On an electric rolling chassis, the body builder's steering column stands on a bearer near the front of the frame. Measured from the rear face of the front end beam, the bearer has to reach the front face of a cross member 355 mm further back. Both neighbours are steel box tubes 80 mm deep with their tops level, and the bearer's top must be flush with them so that a column foot or floor panel lies flat. The column itself, up to 40 mm thick, passes 68 mm to the left of the bearer's centreline. A driver may pull on the column's foot with 1,000 N at any point along the span. It lives outdoors, and 200 are needed a year.

The part is a short bridge between two steel tubes, so I make it from S235 box tube, sawn square to 355 mm, welded at both ends and powder coated with the frame. No die is needed.

I take 50 × 30 × 2 mm and lay it flat. The 50 mm face gives a column foot a good seat, and its edge stays 43 mm from the column's centre. Treated as simply supported, with the pull in the middle, it sees 1,000 × 0.355 / 4 = 89 N·m. The section has about 2,860 mm³, so the stress is 31 MPa against a yield of 235. The welded ends only lower that.

Both ends butt against a neighbour and are closed by the weld, so they need no deburring.

The part in CadQuery (millimetres):

```python
"""Column bearer."""

import cadquery as cq

TUBE_W = 40
NOSE_Y = -400
BAY_Y = 15
BEARER_W = 50
BEARER_H = 30


def box_tube(length, w, h, wall):
    bore = cq.Workplane("YZ").rect(w - 2 * wall, h - 2 * wall).extrude(length).edges("|X").fillet(wall)
    return cq.Workplane("YZ").rect(w, h).extrude(length).edges("|X").fillet(2 * wall).cut(bore)


result = box_tube(length=BAY_Y - NOSE_Y - 1.5 * TUBE_W, w=BEARER_W, h=BEARER_H, wall=2)
```
